We need the housing of a robot's suction hand: it holds a vacuum pump and carries the stem with the cup. The datum is the face of the tool coupling, 76 mm in diameter, with four M3 threads on a 67 mm circle.

The pump is 30 mm in diameter and reaches from 8 to 58 mm. It has two M3 lugs 18.5 mm either side of centre, within a 46 mm span, and a 7.9 mm nose 7 mm long that seals with an O-ring. It has to come out from the coupling side. The stem is glued in with a 15.95 mm end, from 66 to 80 mm. The pump needs an opening for its exhaust and one for a 4.5 mm cable in a rubber bush, 7.3 mm outside, that is pressed into a 7 mm hole. The cup's lip is at 184 mm and carries 49 N in any direction. Yearly need: 300.

Everything in this hand lies on one axis, so the housing is turned from 6061-T6 bar. It is a cup, open toward the coupling, 58 mm outside with a 2 mm wall. The side load makes 49 × 0.184 = 9 N m at the root, or 9,000 / 4,760 = 2 MPa in that wall. The 54 mm bore passes the pump's 46 mm lugs.

The pump screws against the floor at 58 mm, and its nose seals in an 8 mm bore. Beyond it a 16 mm bore takes the stem for 14 mm. The solid nose round these bores tapers off toward the cup.

A flange of 76 × 5 mm matches the coupling. Its four screws are sunk 3 mm, and their counterbores clear the body by about 1.5 mm. The cable enters through a 7 mm side hole, and 3.5 mm holes on both sides let the exhaust out.

CAD program (build123d, mm):

```python
"""Suction body."""

from build123d import *

PITCH = {2.5: 0.45, 3: 0.5, 4: 0.7, 5: 0.8, 6: 1.0, 8: 1.25}
CLEAR = {2.5: 2.9, 3: 3.4, 4: 4.5, 5: 5.5, 6: 6.6, 8: 9.0}
HEAD = {2.5: 4.5, 3: 5.5, 4: 7.0, 5: 8.5, 6: 10.0, 8: 13.0}  # ISO 4762
HEAD_ROOM = 0.6  # a counterbore over its head
X, Y, Z = Vector(1, 0, 0), Vector(0, 1, 0), Vector(0, 0, 1)


def facing(way, x=0, y=0, z=0):
    """A place whose z looks along way; its x is level."""
    way = Vector(way).normalized()
    return Plane((x, y, z), x_dir=X if abs(way.Z) > 0.999 else Z.cross(way), z_dir=way).location


def circle_of(place, pcd, count, start=None):
    """Places on a bolt circle; the first lies half a pitch from x."""
    start = 180 / count if start is None else start
    return [place * Rot(0, 0, start + 360 * k / count) * Pos(pcd / 2, 0, 0) for k in range(count)]


def cut(*solids):
    add(list(solids), mode=Mode.SUBTRACT)


def rod(place, d, z0, z1):
    return Solid.make_cylinder(d / 2, z1 - z0, Plane(place * Pos(0, 0, z0)))


def spun(*profile, place=Location()):
    """A solid of revolution through (r, z) corners; a third number chamfers that corner."""
    corners, points = [Vector(p[0], 0, p[1]) for p in profile], []
    for k, corner in enumerate(corners):
        if len(profile[k]) > 2:
            points += [corner + (corners[j % len(corners)] - corner).normalized() * profile[k][2] for j in (k - 1, k + 1)]
        else:
            points.append(corner)
    return Solid.revolve(Face(Wire.make_polygon(points)), 360, Axis.Z).moved(place)


def tapped(places, m, depth, through=False):
    """Threads below the places; a blind one is drilled three pitches deeper."""
    core, end = (m - PITCH[m]) / 2, -depth - 3 * PITCH[m]
    hole = rod(Location(), m, -depth, 0) if through else spun((0, 0), (m / 2, 0), (m / 2, -depth), (core, -depth), (core, end), (0, end))
    cut(*[hole.moved(p) for p in places])


def drilled(places, m, depth, sunk=0.0):
    """Clearance holes below the places where screw heads bear, counterbored by sunk above them."""
    r, wide = CLEAR[m] / 2, (HEAD[m] + HEAD_ROOM) / 2
    hole = spun((0, -depth), (r, -depth), (r, 0), (wide, 0), (wide, sunk), (0, sunk)) if sunk else rod(Location(), 2 * r, -depth, 0.5)
    cut(*[hole.moved(p) for p in places])


def lowered(places, by):
    return [p * Pos(0, 0, -by) for p in places]


COUPLING_D = 76
TOOL_D = 58
TOOL_FLANGE = 5
TOOL_WALL = 2
TOOL_SCREWS = circle_of(Pos(0, 0, TOOL_FLANGE - 3), 67, 4)
TOOL_ENTRY, TOOL_ENTRY_D = facing(Y, 0, TOOL_D / 2 - 3.5, 14), 7  # the tool's lead comes in through a bush
STEM_Z = (66, 156)
STEM_SEAT = 16
PUMP_SEAT = 58
PUMP_SCREWS = [facing(-Z, x, 0, PUMP_SEAT - 3) for x in (-18.5, 18.5)]

r = TOOL_D / 2
with BuildPart() as cup:
    add(spun(
        (r - TOOL_WALL, 0, 0.5), (COUPLING_D / 2, 0), (COUPLING_D / 2, TOOL_FLANGE, 1), (r, TOOL_FLANGE), (r, 62), (22, 78), (14, 80),
        (STEM_SEAT / 2, 80, 0.5), (STEM_SEAT / 2, STEM_Z[0]), (4, STEM_Z[0]), (4, PUMP_SEAT, 0.5), (r - TOOL_WALL, PUMP_SEAT),
    ))
    drilled(TOOL_SCREWS, 3, 2, 3)
    tapped(lowered(PUMP_SCREWS, 3), 3, 6.5)
    cut(rod(TOOL_ENTRY, TOOL_ENTRY_D, -2, 5), rod(facing(X, 0, 0, 20), 3.5, -r, r))  # the pump's lead and its exhaust

result = cup.part
```
